Pupils pull this battery case's lower half out of a small drone many times a day; it holds a soft lithium cell that must never be squeezed, and 60,000 are made a year. In mm from the aircraft's centre at floor level, y forward, the case slides on rails at z 9.8, between guides 27.1 apart, until its shoulders meet stops at y 15; the stops leave 18 between them, and two contact blades, 0.8 thick, stand at x ±3.3 with tips at y 17 and posts from y 22.3. Inside go the 24 x 34.6 x 7.5 cell, centred at y −6.6 on 0.2 tape, with tabs at x ±9.5, and an upright 25.1 x 8.2 x 0.8 board with its rear face at y 11.9, whose forks take the plugging force. A lid is welded on at z 19.55, and the drone's tail ends at y −31.4.

A case round a lithium cell should not feed a fire, so I use flame-retardant nylon, injection moulded, with 0.75 mm walls. The outside is 27 mm wide and the room about 25.4 mm, so nothing presses on the sides of the 24 mm cell.

Plugging pushes the forks and their board backward, toward the pouch. A bulkhead 0.85 mm thick behind the board takes that push, and two ribs in front take the pull when the pack comes out. Notches in the bulkhead let the cell's tabs through.

A narrower snout, 14.4 mm wide, passes between the stops and ends at y 21.9. Its two slots are 1.2 mm wide and open out in front, so they lead the blades in and keep them from forcing the forks aside. The front edges are bevelled underneath to find the rails. The rear stands out past the tail, with a small peg below it for a fingertip.

The model, in build123d:

```python
"""Battery tray."""

import functools
import math
from build123d import *

THIN = 0.75  # chassis and battery case
PLAY = 0.1
SHUT = 3  # degrees that the edge of a window or notch leans, where the mould's halves shut on each other
SHUT_SLOPE = math.tan(math.radians(SHUT))
BOARD = 0.8
PACK_HALF, PACK_LOW, PACK_TOP = 13.5, 9.9, 20.3
PACK_BACK, GRIP_HALF, GRIP_END = -25, 9.4, -34.2
PACK_FRONT, SNOUT_HALF, SNOUT_END = 15, 7.2, 21.9
PACK_SPLIT = PACK_TOP - THIN
PACK_TAB = (-32.5, 2.6, 1.3)  # y, diameter, height
PACK_LEAD = (1.1, 0.45)  # length and height of the lead-in on the snout and the shoulders, above and below
WELD_DEEP = 0.35
WELD_PILOT = 0.25
CELL = (24, 34.6, 7.5)
CELL_TAB_X = 9.5
CELL_TAB = (2.2, 0.15)
GUARD_BOARD, GUARD_BOARD_Y = (25.1, 8.2), 11.9  # protection board: size, rear face
BULKHEAD, GROOVE_DEEP = 0.85, 1.2  # the wall between that board and the cell; the lap of the ribs in front of it
POLE_X, POLE_Z = 3.3, 16.6
BLADE_SLOT = 1.2  # the snout's slot leads the blade in and keeps it from overbending the fork


def outline(corners, z=0.0, grow=0.0, rise=0.0):
    """A closed outline through corners (x, y, radius), anticlockwise, moved outward by grow, on the plane z + rise * x."""
    lift = lambda p: Vector(p.X, p.Y, z + rise * p.X)
    points, arcs = [Vector(x, y) for x, y, _ in corners], []
    for k, p in enumerate(points):
        a, b = (p - points[k - 1]).normalized(), (points[(k + 1) % len(points)] - p).normalized()
        turn = math.atan2(a.cross(b).Z, a.dot(b))
        side, inward = math.copysign(1, turn), (b - a).normalized()
        r = max(corners[k][2] + side * grow, 0.1)
        p = p - inward * (side * grow / math.cos(turn / 2))
        run = r * abs(math.tan(turn / 2))
        arcs.append([lift(q) for q in (p - a * run, p + inward * (r / math.cos(turn / 2) - r), p + b * run)])
    edges = []
    for arc, after in zip(arcs, arcs[1:] + arcs[:1]):
        edges += [Edge.make_three_point_arc(*arc), Edge.make_line(arc[2], after[0])]
    return Wire(edges)


def both_sides(half):
    """The right half of a symmetric outline, rear to front, completed by the left."""
    return half + [(-x, y, r) for x, y, r in reversed(half) if x]


def oblong(x0, x1, y0, y1, r=0.2):
    return [(x1, y0, r), (x1, y1, r), (x0, y1, r), (x0, y0, r)]


def drafted(corners, z0, z1, draft=1.0, grow=0.0):
    """A prism that has the outline at z0 and narrows toward z1."""
    return Solid.make_loft([outline(corners, z0, grow), outline(corners, z1, grow - abs(z1 - z0) * math.tan(math.radians(draft)))], ruled=True)


def pin(x, y, d, z0, z1, draft=0.7):
    """A round pin or boss of diameter d at z0 that narrows toward z1."""
    return Solid.make_cone(d / 2, d / 2 - abs(z1 - z0) * math.tan(math.radians(draft)), abs(z1 - z0), Plane((x, y, z0), z_dir=(0, 0, z1 - z0)))


def prism(points, way):
    return Solid.extrude(Face(Wire.make_polygon(points)), way)


def with_mirror(*solids):
    return [*solids, *(s.mirror(Plane.YZ) for s in solids)]


PACK = both_sides([(0, GRIP_END - 0.3, 25), (GRIP_HALF, GRIP_END + 1.2, 1.6), (GRIP_HALF, PACK_BACK, 0.2), (PACK_HALF, PACK_BACK, 0.6), (PACK_HALF, PACK_FRONT, 1.8), (SNOUT_HALF, PACK_FRONT, 0.2), (SNOUT_HALF, SNOUT_END, 1.4)])


def pack_lead_ins(z, way):
    """Wedges that bevel the front edges of the snout and the shoulders, at the pack's top (way -1) or bottom (way 1)."""
    long, high = PACK_LEAD
    wedge = lambda y, x0, x1: prism([(x0, y - 2 * long, z - way * high), (x0, y + 0.1, z - way * high), (x0, y + 0.1, z + way * high * (1 + 0.1 / long))], (x1 - x0, 0, 0))
    return [wedge(SNOUT_END, -PACK_HALF, PACK_HALF), *with_mirror(wedge(PACK_FRONT, SNOUT_HALF + 0.3, PACK_HALF + 1))]


@functools.cache
def tray_room():
    """The tray's inside: room for the cell and its swelling, a bulkhead that takes the push on the protection board, ribs that take the pull, slots for the blades."""
    floor, top, back, half = PACK_LOW + THIN, PACK_SPLIT - WELD_DEEP - WELD_PILOT - PLAY, GUARD_BOARD_Y - PLAY / 2, BLADE_SLOT / 2
    with BuildPart() as bulkhead:
        add(drafted(oblong(-PACK_HALF, PACK_HALF, back - BULKHEAD, back), floor, top, 0.55))
        notch = oblong(CELL_TAB_X - CELL_TAB[0] / 2 - 0.4, CELL_TAB_X + CELL_TAB[0] / 2 + 0.4, back - 2, back + 1)
        add(with_mirror(drafted(notch, top, floor + CELL[2] / 2 - 0.5)), mode=Mode.SUBTRACT)
    funnel = lambda throat, mouth, end: both_sides([(throat, SNOUT_END - 1.5, 0.2), (throat, SNOUT_END - 0.45, 0.3), (mouth, SNOUT_END + 0.05, 0.3), (mouth, SNOUT_END + end, 0.2)])
    sill = POLE_Z - 1.9
    out = (PACK_SPLIT - sill) * SHUT_SLOPE
    blade_way = Solid.make_loft([outline(funnel(half - 0.02, half + 0.4, 0.8), sill), outline(funnel(half + 0.03, half + 0.5 + out, 0.8 + out), PACK_SPLIT)], ruled=True)
    with BuildPart() as room:
        add(drafted(PACK, PACK_SPLIT, floor, 0.55, -THIN))
        add(bulkhead.part, mode=Mode.SUBTRACT)
        add(with_mirror(drafted(oblong(GUARD_BOARD[0] / 2 - GROOVE_DEEP, PACK_HALF, GUARD_BOARD_Y + BOARD + PLAY, PACK_FRONT), floor, top, 0.55)), mode=Mode.SUBTRACT)
        add(with_mirror(Pos(POLE_X) * blade_way))
    return room.part


def tray_form():
    y, d, high = PACK_TAB
    with BuildPart() as form:
        add(drafted(PACK, PACK_SPLIT, PACK_LOW, 0.55))
        fillet(form.faces().sort_by(Axis.Z)[0].edges(), 0.4)
        add(pack_lead_ins(PACK_LOW, 1), mode=Mode.SUBTRACT)
        add(pin(0, y, d, PACK_LOW, PACK_LOW - high, 8))  # finger tab
    return form.part


with BuildPart() as tray:
    add(tray_form())
    add(tray_room(), mode=Mode.SUBTRACT)

result = tray.part
```
